We need the lower shell of a pool cleaner's head, 40,000 a year. Measure from the pool floor, the centreline and midway between the axles, y rearward, in mm.

The upper shell meets it at z 80, rising 7.5 in the middle of nose and tail; there it is 152 wide and runs from y −177 to 181. Wheels start at x ±79. Between the shells lies a deck 142 wide, underside z 69, clamped by ST4.8 screws from below at x ±58, y −153 and 164. Axles Ø15 cross the seam at y ±105, a Ø6.2 shaft neck at y −41.9.

A debris tube, bore 65.4, ends at y 32, z 28.3, and needs an intake; 15 mm acorns should reach it. A hand-aimed nozzle with a 42 × 22 plate sits at y 148, z 44. Two steel bars, 20 × 136 × 6 and 0.13 kg each, go as low as possible at x ±58, with screw holes at y −8 and 72. Chlorinated water, sun; it must drain.

The floor of the shell has two jobs that pull apart: ballast low, acorns under. So it arches, from about 10 mm above the pool at the keels to 20 in the middle. The bars lie in the keels on bosses at z 25. A 15 mm acorn passes over the middle 90 mm or so, but not under the keels.

The intake is a bell that narrows upward to 64 mm. That is less than the tube's 65.4, so rising debris meets no ledge.

Four hollow posts, 16.4 mm across, carry the deck. The screws go up inside them, and their heads sit just under the deck. Two guide ribs on each side centre the deck.

It is injection moulded in ASA for the sun, with 2.5 mm walls. The axle and shaft openings run out into the seam, so they need no slides, and so does the 50 mm notch that leaves the nozzle free for a hand. Four 6 mm holes drain it.

The part in FreeCAD (millimetres):

```python
"""Bottom cover."""

from math import cos, radians, sin, tan

import FreeCAD as App
import Part
from FreeCAD import Vector

SIDES = (1, -1)
WALL = 2.5
TYRE_D = 160
AXLE_Y = 105
AXLE_Z = TYRE_D / 2
MODULE = 1.25
PINION_TEETH = 7
RING_TEETH = 108
SHAFT_Y = -AXLE_Y + MODULE * (RING_TEETH - PINION_TEETH) / 2
FOOT = 3
BODY_X = 76
SHOULDER_R = 9
SEAM_RISE = 7.5
SEAM_GAP = 0.3
CROWN = [(-177.6, 70), (-176.5, 88), (-171, 112), (-156, 137), (-132, 154), (-100, 163.5), (-62, 164), (-12, 160.5),
         (35, 168), (85, 178.5), (115, 172.5), (149, 149), (172, 118), (180.5, 88), (181.8, 70)]  # y, z
FLOOR_Z, FLOOR_RISE, CHIN_R = 9, 11, 62
COVER_SCREWS = [(s * 58, y) for s in SIDES for y in (-153, 164)]
BELL_Z, THRUST_NOTCH, GUIDE_Y = 28, 50, (-15, 55)
DRAINS = [(s * 60, y) for s in SIDES for y in (-70, 90)]
BALLAST_X = 58
BALLAST_Y = 32
BALLAST_Z = 25
BALLAST_PITCH = 80
BALLAST_SCREWS = [(s * BALLAST_X, BALLAST_Y + k * BALLAST_PITCH / 2) for s in SIDES for k in SIDES]
DECK_Z = 72
DECK_T = 3
DECK_X = 71
UNDER_DECK = DECK_Z - DECK_T
TUBE_Y = 32
TUBE_BORE = 62
JET_Z = 44


def slope(degrees):
    return tan(radians(degrees))


def turned(profile, origin=(0, 0, 0)):
    """A profile of (radius, height) revolved about the vertical through origin."""
    points = [Vector(r, 0, h) for r, h in profile]
    face = Part.Face(Part.makePolygon(points + points[:1]))
    return face.revolve(Vector(0, 0, 0), Vector(0, 0, 1), 360).translated(Vector(*origin))


def slab(corners, plane, half):
    """A flat outline thickened to both sides."""
    if plane == "XZ":
        points, way = [Vector(x, -half, z) for x, z in corners], Vector(0, 2 * half, 0)
    else:
        points, way = [Vector(-half, y, z) for y, z in corners], Vector(2 * half, 0, 0)
    return Part.Face(Part.makePolygon(points + points[:1])).extrude(way)


def pin(d, length, origin=(0, 0, 0), draft=0.5):
    """A round boss or core pin, d across at its root."""
    return Part.makeCone(d / 2, d / 2 - length * slope(draft), length, Vector(*origin))


def below_seam(lift=0):
    """All that lies under the seam, which arches across the nose and the tail."""
    z, x = AXLE_Z + lift, BODY_X - SHOULDER_R - 1
    arch = Part.Arc(Vector(-x, -300, z), Vector(0, -300, z + SEAM_RISE), Vector(x, -300, z)).toShape()
    rest = Part.makePolygon(
        [Vector(a, -300, b) for a, b in [(x, z), (200, z), (200, -100), (-200, -100), (-200, z), (-x, z)]]
    )
    return Part.Face(Part.Wire([arch] + rest.Edges)).extrude(Vector(0, 600, 0))


def flanks(inset, lean):
    """The room between two side walls that lean in upward, or out where lean is negative, as here."""
    rows = [(BODY_X - inset - (z - AXLE_Z) * slope(lean), z) for z in (-10, 220)]
    return slab(rows + [(-x, z) for x, z in rows[::-1]], "XZ", 250)


def chin(x, y, z, r, s):
    """Start, middle and end of the arc that rounds the corner at y, z, from the end wall to the floor."""
    t = r * slope(44)  # the end walls lean by 2 degrees
    return [
        Vector(x, y - s * t * sin(radians(2)), z + t * cos(radians(2))),
        Vector(x, y + s * (t - r * sin(radians(44))), z + r - r * cos(radians(44))),
        Vector(x, y + s * t, z),
    ]


def bottom_body(inset):
    """The solid shape of the bottom cover: its floor arches up between the wheels."""
    (front, _), (rear, _), sections = CROWN[0], CROWN[-1], []
    for x in (-80, 0, 80):
        z = FLOOR_Z + inset + FLOOR_RISE * (1 - (x / (BODY_X - SHOULDER_R)) ** 2)
        lean, y0, y1 = (100 - z) * slope(2), front + 0.2 + inset, rear - 0.2 - inset
        start, end = Vector(x, y0, 100), Vector(x, y1, 100)
        nose = chin(x, y0 + lean, z, CHIN_R - inset, 1)
        tail = chin(x, y1 - lean, z, CHIN_R - inset, -1)[::-1]
        outline = [
            Part.LineSegment(start, nose[0]),
            Part.Arc(*nose),
            Part.LineSegment(nose[2], tail[0]),
            Part.Arc(*tail),
            Part.LineSegment(tail[2], end),
            Part.LineSegment(end, start),
        ]
        sections.append(Part.Wire([c.toShape() for c in outline]))
    body = Part.makeLoft(sections, True, False, False, 8).common(flanks(inset, -2))
    shoulders = [e for e in body.Edges if abs(e.CenterOfMass.x) > 60 and e.CenterOfMass.z < 99]
    return body.makeFillet(SHOULDER_R - inset, shoulders)


def bell(inset):
    # The intake under the vacuum tube
    r = TUBE_BORE / 2 + 1 + inset
    return turned([(0, 0), (r + 20, 0), (r, BELL_Z - 2), (r - 0.1, BELL_Z), (0, BELL_Z)], (0, TUBE_Y, 0))


def thrust_notch():
    # The thrust jet and its screws are reached through this
    w = THRUST_NOTCH / 2
    notch = slab([(-w - 3, 110), (-w, JET_Z - 14), (w, JET_Z - 14), (w + 3, 110)], "XZ", 30)
    corners = [e for e in notch.Edges if e.BoundBox.ZMax < JET_Z and e.BoundBox.YLength > 1]
    return notch.makeFillet(10, corners).translated(Vector(0, 170, 0))


room = bottom_body(WALL).cut(bell(3.5))
for x, y in COVER_SCREWS:
    room = room.cut(pin(16.4, UNDER_DECK - 10, (x, y, 10)))
for x, y in BALLAST_SCREWS:  # bosses
    room = room.cut(turned([(1.55, 14.3), (0, 14.3), (0, 5), (4.6, 5), (4.4, BALLAST_Z), (1.7, BALLAST_Z)], (x, y, 0)))

cover = bottom_body(0).common(below_seam(-SEAM_GAP / 2)).cut(room)

inner = BODY_X - WALL
guide = [(inner - 2, 15), (inner + 0.5, AXLE_Z - 0.3), (inner - 0.9, AXLE_Z - 0.3), (inner - 1.3, AXLE_Z + 3), (DECK_X + 0.4, AXLE_Z + 3), (DECK_X - 0.25, 15)]
taper = slab([(-1.2, 14), (1.2, 14), (0.55, AXLE_Z + 4), (-0.55, AXLE_Z + 4)], "YZ", BODY_X)
for s in SIDES:  # guides that centre the deck and the top cover
    rib = slab([(s * x, z) for x, z in guide], "XZ", 2).common(taper)
    for y in GUIDE_Y:
        cover = cover.fuse(rib.translated(Vector(0, y, 0)))

cover = cover.cut(bell(0)).cut(thrust_notch())

# Openings in the seam for the stub axles and the drive shaft
for s in SIDES:
    for y, d in ((-AXLE_Y, 17), (AXLE_Y, 17), (SHAFT_Y, 11)):
        notch = pin(d, 30, draft=-3).rotated(Vector(0, 0, 0), Vector(0, 1, 0), s * 90)
        cover = cover.cut(notch.translated(Vector(s * 60, y, AXLE_Z)))

# The cover screws go up inside the posts
for x, y in COVER_SCREWS:
    cover = cover.cut(pin(11.6, UNDER_DECK - FOOT - 10, (x, y, 10)))
    cover = cover.cut(Part.makeCylinder(5.4 / 2, 5, Vector(x, y, UNDER_DECK - 4)))
for x, y in DRAINS:
    cover = cover.cut(Part.makeCylinder(6 / 2, 20, Vector(x, y, 0)))

result = cover
Part.show(result)
```
